This gear drives the innermost of three concentric shafts in a robot's forearm. Take the front face of the shaft's rear bearing as zero and measure forward.

- Shaft: 30 mm, ground, with a key 8 mm wide and 22 mm long, centred at 28. The key needs 3.3 mm of depth in the gear.
- Bearing: 30 × 62 × 16. Its inner ring is about 40 mm across at the face. The gear should rest on that ring and touch nothing else of the bearing.
- Pinion: module 3, 32 teeth, from 26 to 54, its axis 157.5 mm away.
- Ahead: the next shaft's tube, 55 mm across, ends at 54 and turns at its own speed.

Steady torque is 64 N m, short peaks 128 N m, speed up to 1,300 rpm. It runs in grease. Yearly need: 30.

With module 3 and a 32-tooth pinion at 157.5 mm, the gear has 73 teeth. They are 24 mm wide and stand from 28 to 52 mm, inside the pinion's width and 2 mm short of the tube ahead.

The key reaches behind the teeth, so a 60 mm hub continues 24 mm to the rear and covers it. For the last 4 mm the hub steps down to 40 mm. It then rests on the bearing's inner ring, clear of the outer one, and sets the gear's position without a separate spacer.

The key is the tightest point. At 128 N m it carries 128 / 0.015 = 8.5 kN on about 14 × 3 mm of flank, some 200 N/mm². I accept that for short peaks, and the bore is ground 0.03 mm under size so that the press fit shares the load. The steel is 16MnCr5, case-hardened after hobbing.

The part in FreeCAD (millimetres):

```python
"""Axis 6 gear. z = 0 is the rear face of the teeth, 28 mm ahead of the bearing's face, and z points to the rear."""

import math

import FreeCAD as App
import Part
from FreeCAD import Vector

HUB_GRIP = 0.03  # off the bores of the keyed wheels that are pressed on
WRIST_MODULE = 3
WRIST_TEETH = {4: (21, 73), 5: (21, 73), 6: (32, 73)}  # pinion, gear
BACKLASH = 0.2
FOREARM_BACK = -529
WRIST_GEAR_X, WRIST_GEAR_W = {4: -456, 5: -484, 6: -512}, 24
SHAFT_D = {4: 80, 5: 55, 6: 30}
KEYS = {30: (8, 3.3), 35: (10, 3.3), 42: (12, 3.3), 55: (8, 3.3), 60: (18, 4.4), 80: (8, 3.3), 160: (20, 4.9)}  # DIN 6885 sections: width, depth in the hub; the thin-walled 55, 80 and 160 take smaller keys than its table


def polar(r, degrees):
    return Vector(r * math.cos(math.radians(degrees)), r * math.sin(math.radians(degrees)), 0)


def turned(profile):
    """Revolves corners (radius, height) about the z axis."""
    points = [Vector(r, 0, z) for r, z in profile]
    face = Part.Face(Part.makePolygon(points + points[:1]))
    return face.revolve(Vector(0, 0, 0), Vector(0, 0, 1), 360)


SHAFT_BEARING_Z = 11


def half_gap(module, teeth, r, backlash):
    """Half the angle of a tooth gap at radius r, in degrees, for a 20 degree involute."""
    pressure = math.radians(20)
    roll = math.acos(min(1, module * teeth / 2 * math.cos(pressure) / r))
    return math.degrees((math.pi / 2 + backlash / module) / teeth - (math.tan(pressure) - pressure) + math.tan(roll) - roll)


def hobbed_gap(module, teeth, r):
    """Near the root the corner of the hob's tooth shapes the gap."""
    radius = module * teeth / 2
    root, corner = radius - 1.25 * module, 0.3 * module + BACKLASH / 2
    along = math.sqrt(max(0, r * r - root * root))
    fillet = math.degrees(math.atan2(along, root) - (along - corner) / radius)
    return fillet if along < 1.25 * module / math.tan(math.radians(20)) else half_gap(module, teeth, r, BACKLASH)


def spline(points):
    curve = Part.BSplineCurve()
    curve.interpolate(points)
    return curve.toShape()


def toothed(module, teeth):
    root, tip, pitch = module * (teeth / 2 - 1.25), module * (teeth / 2 + 1), 360 / teeth
    flank = [(r, hobbed_gap(module, teeth, r)) for r in (root + (tip - root) * (k / 6) ** 1.5 for k in range(7))]
    edges = []
    for gap in (k * pitch for k in range(teeth)):
        rising = [polar(r, gap + a) for r, a in flank]
        falling = [polar(r, gap + pitch - a) for r, a in flank[::-1]]
        edges += [Part.Arc(polar(root, gap - flank[0][1]), polar(root, gap), rising[0]).toShape(), spline(rising),
                  Part.Arc(rising[-1], polar(tip, gap + pitch / 2), falling[0]).toShape(), spline(falling)]
    return Part.Wire(edges)


def keyway(bore, z0, z1):
    width, depth = KEYS[bore]
    return Part.makeBox(bore / 2 + depth, width, z1 - z0, Vector(0, -width / 2, z0))


# A gap and the keyway lie on +x.
bore = SHAFT_D[6]
z0, z1 = -WRIST_GEAR_W, WRIST_GEAR_X[6] - FOREARM_BACK + SHAFT_BEARING_Z
lead = 0.3

wheel = Part.Face(toothed(WRIST_MODULE, WRIST_TEETH[6][1])).extrude(Vector(0, 0, WRIST_GEAR_W))
wheel.translate(Vector(0, 0, z0))

hub = turned([(0, 0), (30, 0), (30, 24), (20, 24), (20, z1 - lead), (20 - lead, z1), (0, z1)])
wheel = wheel.fuse(hub)

r = (bore - HUB_GRIP) / 2
wheel = wheel.cut(turned([(0, z0), (r + lead, z0), (r, z0 + lead), (r, z1 - lead), (r + lead, z1), (0, z1)]))
wheel = wheel.cut(keyway(bore, z0, z1))

result = wheel
Part.show(result)
```
